- A cabinet frame has four upright posts of 20 mm square stainless tube. This rail joins two of them across the cabinet's width: at the front at top and bottom, and at the rear at the top.
- The posts' facing sides are 160 mm apart. The rail is welded between them, flush with their front and rear faces.
- On the two front rails, a 10 × 3 mm bar that backs the door's seal is welded to the edge facing the door opening. The bar's back lies 19.3 mm behind the cabinet's front face.
- Worst load: a person leaning sideways on the cabinet, which bends each end of a front rail with 17.4 N·m in the plane of the opening.
- Damp air inside, splashes outside.
- 600 are needed a year.

With no panel across the front, these rails keep the door opening square, so depth in the plane of the opening matters most. I choose 304 rectangular tube, 20 × 40 mm with a 1.5 mm wall, standing on edge. Its section modulus is about 1,660 mm³, so 17.4 N·m gives 10 N/mm². It is 5.6 times as stiff as a 20 mm square tube of the same wall, and gives a 40 mm weld at each post.

The 20 mm side matches the posts and keeps the seal's bar within the rail's depth.

The tube is sawn square to 160 mm. As the posts close both ends, a 3 mm hole in one broad side lets the air out during welding. It is turned into the cabinet, away from splashes.

The model, in build123d:

```python
"""Cross rail."""

from build123d import *

X, Y, Z = Vector(1, 0, 0), Vector(0, 1, 0), Vector(0, 0, 1)
ORIGIN = Vector(0, 0, 0)
STANDING = (Align.CENTER, Align.CENTER, Align.MIN)
BODY_W = 200
POST, POST_WALL, POST_R, RAIL_H = 20, 1.5, 2.5, 40
OPENING_W = BODY_W - 2 * POST
VENT_D = 3  # lets the air out of a tube that is welded shut


def facing(at, way, x=None):
    """A place whose z axis points along way."""
    return Plane(at, x_dir=x or (Y if abs(Vector(way).X) > 0.9 else X), z_dir=way).location


def boss(d, length, at=ORIGIN, way=Z, mode=Mode.ADD):
    with Locations(facing(at, way)):
        Cylinder(d / 2, length, align=STANDING, mode=mode)


def bore(d, depth, at=ORIGIN, way=Z):
    boss(d, depth, at, way, Mode.SUBTRACT)


def box_section(w, h, wall, r, plane=Plane.XY):
    with BuildSketch(plane) as sketch:
        RectangleRounded(w, h, r)
        RectangleRounded(w - 2 * wall, h - 2 * wall, r - wall, mode=Mode.SUBTRACT)
    return sketch.sketch


length = OPENING_W

with BuildPart() as tube:
    extrude(box_section(POST, RAIL_H, POST_WALL, POST_R, Plane.YZ), length / 2, both=True)
    bore(VENT_D, POST / 2, way=Y)

result = tube.part
```
